Roller tables bring heavy dies to a washing machine. Each table stands on four of these legs; 96 are needed a year.

From the leg's lower end as datum:
- Below it sits a block 40 mm square and 12 mm thick, which takes an M16 levelling foot.
- The table's top is at 801 mm. There the leg meets a 40 mm square head tube that runs to the opposite leg and whose ends are cut at 45 degrees.
- A second 40 mm tube meets the leg's side at the top, at right angles to the head.
- Lower ties, 40 mm high, meet it from 12 mm below the datum to 28 mm above.

A die of 100 kg may stand near one corner, which puts 700 N on the leg. A trolley may knock it at half height with 200 N. The floor is wet and oily, and no open tube end should face upward.

The load is small for any steel tube, so the neighbours and the knock decide. I use S235 box section, 40 x 40 x 2, to match the tubes that meet it. 700 N on 300 mm² is little over 2 MPa. The knock gives 200 x 801 / 4 = 40 N m, about 12 MPa.

The leg is 801 mm long on its outer face. Its top is sawn at 45 degrees to meet the head tube, which closes both tubes at the corner and leaves no end for liquid to run into. The second top tube simply butts against the side. A three-way mitre would need compound cuts on every piece and gain nothing here.

The lower end is square and takes the foot block as a butt weld, which is dressed flush. After welding, the whole table is powder coated.

CAD program (build123d, mm):

```python
"""Table leg."""

from math import cos, radians, sin
from build123d import *

TABLE_TUBE = (40, 40, 2)
BASE_Z = 80
LEG_PLATE_T = 12
TABLE_TOP = 893
SIDES = (-1, 1)


def tube(section, length, start=0, end=0):
    """Box section along x about its middle. Its -y face keeps the length; start and end are mitre angles."""
    w, h, wall = section
    with BuildSketch(Plane.YZ) as sketch:
        RectangleRounded(w, h, 2 * wall)
        RectangleRounded(w - 2 * wall, h - 2 * wall, wall, mode=Mode.SUBTRACT)
    extrude(sketch.sketch, length / 2, both=True)
    for s, angle in zip(SIDES, (start, end)):
        if angle:
            split(bisect_by=Plane((s * length / 2, -w / 2, 0), z_dir=(s * cos(radians(angle)), sin(radians(angle)), 0)), keep=Keep.BOTTOM)


def span(ends):
    return ends[1] - ends[0]


TABLE_LEG_Z = (BASE_Z + LEG_PLATE_T, TABLE_TOP)
section = TABLE_TUBE
length = span(TABLE_LEG_Z)
start = 0
end = 45

with BuildPart() as part:
    tube(section, length, start, end)

result = part.part
```
